Inside a model truck's differential, each output shaft needs a bevel gear on its inner end. Take the differential's centre as datum and z along the output shaft.

Four spider gears mesh with it at right angles: 10 teeth, module 0.6, 25 degrees, 1.8 mm wide. Ours has 16 teeth. The spiders turn on crossed 1.5 mm pins at z = 0. The output shaft is 5 mm, ends at z = 3.5 and has a flat 1.8 mm from its axis up to z = 5.9. Its end is tapped M2, for an M2 x 5 screw with a head 4 mm wide and 1.6 mm high. The housing wall behind is at z = 5.9, and the housing's bore is 12.9 mm in diameter at its narrowest.

One gear takes up to 0.3 N m, in grease, with shocks. We need 120,000 a year.

At a mean tooth radius of 4 mm, 0.3 N m makes 75 N, or about 19 N from each of four spiders. Teeth of module 0.6 under shock call for steel: 42CrMo4, blackened. Cutting 120,000 small bevels a year would be slow, so they are metal injection moulded, with the D-shaped hole in the same shot and no undercuts.

The hole is 5.1 mm with its flat 1.85 mm from the axis, an easy fit on the shaft. It starts at z = 3.5, where the shaft ends. A 7.6 mm boss behind the teeth gives it 1.25 mm of wall and ends at z = 5.75, so 0.15 mm stays free to the housing.

The screw clamps a web in front of the shaft. Its seat is at z = 2.6, which puts the top of the head at 1.0 and leaves 0.25 mm to the crossed pins.

The part in CadQuery (millimetres):

```python
"""Side gear."""

from math import acos, atan2, cos, degrees, hypot, pi, radians, sin, sqrt, tan
import cadquery as cq

SIDE = 16
SPIDER = 10
BACKLASH = 0.06
DIFF_IN = 5.9
SHAFT_D = 5
FLAT = 1.8


def polar(r, angle):
    return r * cos(radians(angle)), r * sin(radians(angle))


def flatted_hole(z, depth):
    """Takes the 5 mm shafts by their flat."""
    r, x = SHAFT_D / 2 + 0.05, FLAT + 0.05
    y = sqrt(r**2 - x**2)
    return (
        cq.Workplane("XY", origin=(0, 0, z))
        .moveTo(x, -y)
        .threePointArc((-r, 0), (x, y))
        .close()
        .extrude(depth)
    )


def tooth_gap(plane, scale, module, teeth, pressure, backlash=BACKLASH):
    """The gap between two involute teeth, on +x of the plane."""
    r, inv = module * teeth / 2, lambda a: tan(a) - a
    base, root, tip = r * cos(radians(pressure)), r - 1.25 * module, r + 1.05 * module
    half = lambda rho: degrees((pi * module / 2 + backlash) / (2 * r) + inv(acos(min(base / rho, 1))) - inv(radians(pressure)))
    flank = [polar(scale * rho, half(rho)) for rho in (root, (root + tip) / 2, tip)]
    other = [(x, -y) for x, y in flank]
    return (
        cq.Workplane(plane)
        .moveTo(*flank[0])
        .threePointArc(flank[1], flank[2])
        .lineTo(scale * (tip + module), 0)
        .lineTo(*other[2])
        .threePointArc(other[1], other[0])
        .close()
        .val()
    )


def bevel_gear(module, teeth, mate, face, back, backlash=BACKLASH):
    """Straight bevel teeth of 25 degrees on a disc that ends at z = back; the cones' apex is the origin."""
    cone, reach = atan2(teeth, mate), module * hypot(teeth, mate) / 2
    spot = lambda height, share: (share * (reach * sin(cone) + height * cos(cone)), share * (reach * cos(cone) - height * sin(cone)))
    toe, heel = spot(-1.35 * module, 1 - face / reach), spot(0.9 * module, 1)
    ends = []
    for share in (0.55, 1.25):
        plane = cq.Plane((0, 0, share * reach / cos(cone)), (cos(cone), 0, -sin(cone)), (sin(cone), 0, cos(cone)))
        ends.append(tooth_gap(plane, share, module, teeth / cos(cone), 25, backlash))
    gap = cq.Solid.makeLoft(ends, True)

    gear = (
        cq.Workplane("XZ")
        .polyline([(0, toe[1]), toe, spot(0.9 * module, 1 - face / reach), heel, (heel[0], back), (0, back)])
        .close()
        .revolve(360, (0, 0, 0), (0, 1, 0))
    )
    for i in range(teeth):
        gear = gear.cut(cq.Workplane(obj=gap.rotate(cq.Vector(0, 0, 0), cq.Vector(0, 0, 1), i * 360 / teeth)))
    return gear


result = (
    bevel_gear(0.6, SIDE, SPIDER, 1.8, 4.4)
    .union(cq.Workplane("XY", origin=(0, 0, 4.4)).circle(7.6 / 2).extrude(DIFF_IN - 0.15 - 4.4))
    .cut(cq.Workplane("XY").circle(4.4 / 2).extrude(2.6))
    .cut(flatted_hole(3.5, 3))
    .cut(cq.Workplane("XY").circle(1.1).extrude(DIFF_IN))
)
```
